In the head of a paint spray gun, a disc is clamped between a moulded ring with two air grooves, at 7.3 to 9.7 mm and 11.8 to 15.5 mm radius, the outer one broken by a bridge up to 8.6 mm wide, and the 21 mm flange of the nozzle, whose underside lies 7 mm further forward. It passes both airs forward unmixed: the inner into six 1.8 mm holes on a 7.6 mm radius in the flange, at whatever angle the nozzle stops, the outer past the flange's edge. The nozzle's 12 mm shank runs through it, and the air cap's ring screws onto its outside by an M36 x 1 thread, pulling with up to 670 N if the jets block at 7 bar; 50,000 a year, light, and proof against thinner.

The nozzle stops at any angle, so holes can't be matched to holes. A recess 19 mm across and 1.5 mm deep in the front face joins six 2.2 mm holes on an 8.3 mm radius to whichever flange holes lie above. The flange then bears on the ring from 19 to 20.6 mm, which also parts the two airs.

Eight 2.5 mm holes on a 13.7 mm radius carry the outer air. They lie on the middle of their groove's width and clear of the flange. The groove's bridge can shut one of them, as the disc too may stop at any angle; the other seven still have 34 mm², against 9.8 mm² in the jets of the air cap's horns, which they feed.

The M36 thread covers the full 7 mm edge, less two 0.7 mm chamfers. At 670 N its shear is about 2 MPa, so aluminium is ample: 6061-T6 weighs about 15 g here, where brass would weigh 48 g. It is turned from bar and drilled.

CAD program (CadQuery, mm):

```python
"""Baffle. z runs forward, and the disc's back, which lies on the moulded ring, is at z = 5."""

import cadquery as cq

M36 = 36
DIFFUSER_H = 5
BAFFLE_TOP, BAFFLE_HOLES = 12, [(8.3, 6, 2.2), (13.7, 8, 2.5)]  # radius, count, diameter
BAFFLE_BORE = (12.2, 19, 1.5)  # diameter, counterbore diameter, counterbore depth

baffle = (
    cq.Workplane("XY", origin=(0, 0, DIFFUSER_H))
    .circle(M36 / 2)
    .extrude(BAFFLE_TOP - DIFFUSER_H)
    .faces("|Z")
    .edges()
    .chamfer(0.7)
    .faces(">Z")
    .workplane(origin=(0, 0, BAFFLE_TOP))
    .cboreHole(*BAFFLE_BORE)
)
for radius, count, d in BAFFLE_HOLES:
    # Places on a pitch circle, clear of the x axis
    baffle = (
        baffle.faces(">Z")
        .workplane(origin=(0, 0, BAFFLE_TOP))
        .polarArray(radius, 180 / count, 360, count)
        .hole(d)
    )

result = baffle
```
